On a carrier robot, a narrow ABS strip runs down the front outside the right wheel, and this tab ties it to the side panel so that both come off together when the wheel is changed. Distances across are from the robot's middle: the strip spans 197.5 to 204 mm, the panel's edge 204 to 208 with its outer corner rounded 1.5 mm, and the tyre's side turns at 189. Both edges are flush, standing upright 124 mm ahead of the wheel axle above its height and following a 124 mm radius about the axle below it; the joint sees rain, knocks and workshop handling, and 300 tabs are needed each year.

Strip and panel meet edge to edge, which gives little area for glue, so the tab bridges them on the outside. It is ABS like both of them, and one solvent or adhesive suits all three. I laser a 2 mm blank and bend it hot over a form.

It runs 26 mm up the straight front and 33° round the nose, about 97 mm in all, which makes up for the narrow seat on the panel's edge. Across, it reaches from 193 to 207.5 mm. That covers the whole strip, ends 0.5 mm inside the panel's outer face and stays 4 mm from the tyre. The two corners next to the wheel are rounded 8 mm, so they don't catch on a cloth or a hand.

The model, in build123d:

```python
"""Right tab."""

import math
from build123d import *

NOSE_R = 124  # belly round the axle
FRONT = -NOSE_R
TAB_X, TAB_UP, TAB_SWEEP, TAB_T, TAB_R = (193, 207.5), 26, 33, 2, 8


def outline(*corners, on=Plane.XY):
    """A closed outline. A corner's third number rounds it, or bevels it if negative."""
    points, runs = [Vector(*c[:2]) for c in corners], []
    for k, (corner, p) in enumerate(zip(corners, points)):
        size = corner[2] if len(corner) > 2 else 0
        a, b = (points[k - 1] - p).normalized(), (points[(k + 1) % len(points)] - p).normalized()
        half = math.acos(max(-1, min(1, a.dot(b)))) / 2
        cut = size / math.tan(half) if size > 0 else -size
        crown = p + (a + b).normalized() * (size / math.sin(half) - size) if size > 0 else None
        runs.append((p + a * cut, crown, p + b * cut))
    edges = []
    for (start, crown, end), following in zip(runs, runs[1:] + runs[:1]):
        if (end - start).length > 1e-6:
            edges.append(Edge.make_line(start, end) if crown is None else Edge.make_three_point_arc(start, crown, end))
        if (following[0] - end).length > 1e-6:
            edges.append(Edge.make_line(end, following[0]))
    face = Face(Wire(edges))
    return on * (face if face.normal_at().Z > 0 else -face)


def window(u0, u1, v0, v1, r=0, on=Plane.XY):
    return outline((u0, v0, r), (u1, v0, r), (u1, v1, r), (u0, v1, r), on=on)


def make_left_tab():
    """Ties the outer strip to the side panel's edge."""
    with BuildPart() as tab:
        extrude(window(TAB_X[0], TAB_X[1], FRONT - TAB_T, FRONT), TAB_UP)
        revolve(window(TAB_X[0], TAB_X[1], FRONT - TAB_T, FRONT), Axis.X, TAB_SWEEP)
        fillet([e for e in tab.edges().group_by(Axis.X)[0] if abs(e.length - TAB_T) < 0.01 and abs(e.center().Z) > 1], TAB_R)
    return tab.part


result = mirror(make_left_tab(), Plane.YZ)
```
